This closes the lower end of a stacker's lift cylinder, stands on the mast's foot and lets the oil in; two per truck, 400 a year. Measured up from the foot, a 30 mm plate with a 13.5 hole on the cylinder's axis, the tube of 55 outside and 45 bore begins at 130, the flat-faced piston comes to rest at 145, and a G3/8 hose valve with a 22 mm hexagon and a face seal enters from the side at 45. The welded cylinder is lowered onto the foot through 57 holes in two of the mast's ties. Pressure reaches 180 bar, and at the end of the stroke the piston pulls on the tube with all of it.

A solid bar of S355, 55 across like the tube, does everything in one piece. It welds well and is turned, then milled and tapped for the port.

A spigot of 44.9 centres the tube and ends at 145 as the piston's seat. Below it a 3 mm chamfer forms the weld groove. The weld is dressed flush, as the ties' holes leave only 1 mm all round. The spigot doesn't seal, so oil reaches the weld's root, 49 across. At the end of the stroke 180 bar on that circle is 33.9 kN, and a 3 mm throat carries it at 33,900 / 490 = 69 MPa.

The port needs a true face for its seal. A flat 24 from the axis is 26.9 wide and 30 high, just enough for the hexagon's 25.4 corners. The thread's drill runs on into a 12 mm gallery bored down from the top.

A recess of 32 x 2 in the seat lets oil spread under a resting piston. An M12 thread, 20 deep, takes a screw up through the foot.

The part in CadQuery (millimetres):

```python
"""Cylinder base."""

import math
import cadquery as cq

LEG_Z = 20
LEG_H = 55
LEG_TOP = LEG_Z + LEG_H
FOOT_T = 30
FOOT_TOP = LEG_TOP + FOOT_T
TUBE_D = 55
BORE = 45
BASE_L = 130
BASE_SPIGOT = 15
PORT_Z = 150
G38 = 16.66
G38_PITCH = 1.337
PORT_FLAT = 24
PORT_FLAT_L = 30
OIL_ROOM = 32
PITCH = {12: 1.75, G38: G38_PITCH}
UP = (0, 0, 1)
DOWN = (0, 0, -1)
LEFT = (-1, 0, 0)


def tan(angle):
    return math.tan(math.radians(angle))


def drilled(d, depth, origin, way):
    """A blind hole that ends in the drill's point; way points out of the hole."""
    drill = (
        cq.Workplane("XZ")
        .polyline([(0, 0), (d / 2, 0), (d / 2, -depth), (0, -depth - d / 2 * tan(31))])
        .close()
        .revolve(360, (0, 0, 0), (0, 1, 0))
    )
    return cq.Workplane(obj=drill.val().moved(cq.Plane(origin=origin, normal=way).location))


def core(d):
    return round(d - PITCH[d], 1) if d < 15 else round(2 * (d - PITCH[d]) + 0.1) / 2


def make_cylinder_base():
    """The fitting seals on the flat; the recess lets the oil under a piston that rests on the rim"""
    top, port = BASE_L + BASE_SPIGOT, PORT_Z - FOOT_TOP
    tube_r, spigot_r, room_r = TUBE_D / 2, (BORE - 0.1) / 2, OIL_ROOM / 2
    base = (
        cq.Workplane("XZ")
        .polyline([
            (0, 0),
            (tube_r - 1, 0),
            (tube_r, 1),
            (tube_r, BASE_L - 3),
            (tube_r - 3, BASE_L),
            (spigot_r, BASE_L),
            (spigot_r, top - 1),
            (spigot_r - 1, top),
            (room_r + 0.5, top),
            (room_r, top - 0.5),
            (room_r, top - 2),
            (0, top - 2),
        ])
        .close()
        .revolve(360, (0, 0, 0), (0, 1, 0))
    )
    flat = (
        cq.Workplane("XY")
        .box(TUBE_D - PORT_FLAT, 2 * TUBE_D, PORT_FLAT_L)
        .translate((-(TUBE_D + PORT_FLAT) / 2, 0, port))
    )
    port_thread = cq.Workplane("YZ", origin=(-PORT_FLAT, 0, port)).circle(G38 / 2).extrude(16)
    return (
        base.cut(flat)
        .cut(cq.Workplane("XY").circle(12 / 2).extrude(20))
        .cut(drilled(core(12), 20 + 3 * PITCH[12], (0, 0, 0), DOWN))
        .cut(drilled(12, top - port + 4, (0, 0, top), UP))
        .cut(port_thread)
        .cut(drilled(core(G38), 22, (-PORT_FLAT, 0, port), LEFT))
    )


result = make_cylinder_base()
```
